We need a pillar that holds a drone's two body plates 46 mm apart, face to face. Both plates have 4.5 mm holes for M4 screws on the pillar's axis. The screws reach 6 to 7 mm past the inner face of each plate. A battery box with a tank under it hangs from the lower screws: 360 N shared by eight pillars, and about ten times that for an instant in a hard landing. On four of the pillars a plastic guide slips over from the side of the upper plate before that plate goes on; its ears have 10.4 mm holes. The drone works outdoors in spray and dust. Quantity: 960 a year.

In a hard landing each pillar is pulled with about 450 N, which is little for an M4 thread, so 6061 bar is enough. The guide's ears set the diameter: 10 mm leaves 0.2 mm all round.

Each end has its own blind thread, 9.5 mm deep in a 12 mm drilled hole. That takes the longest screw with 2.5 mm to spare. One hole right through would mean a 3.3 mm drill going 46 mm deep, 14 times its diameter, for thread that nothing uses.

The piece is faced, drilled and tapped on the bar, parted off and finished from its other end. The 46 mm length is the size that matters, since eight pillars set the plates parallel. A 0.5 mm chamfer on the ends leads the guide on.

The model, in CadQuery:

```python
"""Frame spacer."""

import cadquery as cq

CORE = {3: 2.5, 4: 3.3, 6: 5.0}
LEAD_IN = 0.5
PLATE_GAP = 46
SPACER_D = 10
SPACER_TAP = 9.5
SPACER_DRILL = 12


def blind_thread(size, thread, drill):
    """What a tapped blind hole takes away, down from z = 0."""
    core = cq.Workplane("XY").circle(CORE[size] / 2).extrude(-drill)
    return cq.Workplane("XY").circle(size / 2).extrude(-thread).union(core)


hole = blind_thread(4, SPACER_TAP, SPACER_DRILL)

spacer = (
    cq.Workplane("XY")
    .circle(SPACER_D / 2)
    .extrude(PLATE_GAP)
    .edges("%CIRCLE")
    .chamfer(LEAD_IN)
    .cut(hole.translate((0, 0, PLATE_GAP)))
    .cut(hole.rotate((0, 0, 0), (1, 0, 0), 180))
)

result = spacer
```
